The dust bin of a floor robot has a swinging carrying handle and a swinging door, each on two short hinge pins. All four should be the same part, so 1,200,000 are needed a year. At each hinge the pin passes through an eye of 2.2 mm bore and 3.5 mm length, crosses a gap of 0.2 to 0.4 mm, and is fixed in a polycarbonate lug about 3 mm thick with a 1.988 mm bore. The eye must turn freely, and must not slip off. A full bin weighs about 3 N; a jerk on the handle puts 5 N on a pin. The bin gets rinsed with water.

Rinsing rules out plain steel, so the pin is of stainless steel 304. At over a million a year it is cold headed from wire: one blow forms the head.

The shank is 2 mm across. It runs with 0.2 mm of play in the eye and is pressed into the lug. A knurl rolled on the tip bites into the plastic there, so the pin stays put while the eye turns. At 5 N, with a lever of 2.2 mm from the lug to the eye's middle, it sees 11 N mm, or 14 MPa.

The length under the head is 7.2 mm: 3.5 for the eye, up to 0.4 for the gap, 3 for the lug, and the rest as play under the head and at the tip. The head, 3.4 mm across and 0.8 mm high, keeps the eye on. A 0.3 mm taper at the tip finds the bore.

CAD program (FreeCAD, mm):

```python
"""Handle pin. Knurled where it sits in the bin's lug."""

import FreeCAD as App
import Part
from FreeCAD import Vector

HANDLE_PIN_D, HANDLE_PIN_LENGTH = 2, 7.2


def revolved(profile):
    """The profile (radius, height), revolved about the Z axis."""
    points = [Vector(r, 0, z) for r, z in profile]
    face = Part.Face(Part.makePolygon(points + points[:1]))
    return face.revolve(Vector(0, 0, 0), Vector(0, 0, 1), 360)


HANDLE_PIN_PROFILE = [(0, -HANDLE_PIN_LENGTH), (HANDLE_PIN_D / 2 - 0.3, -HANDLE_PIN_LENGTH), (HANDLE_PIN_D / 2, 0.5 - HANDLE_PIN_LENGTH), (HANDLE_PIN_D / 2, 0),
                      (1.7, 0), (1.7, 0.5), (1.4, 0.8), (0, 0.8)]

result = revolved(HANDLE_PIN_PROFILE)
Part.show(result)
```
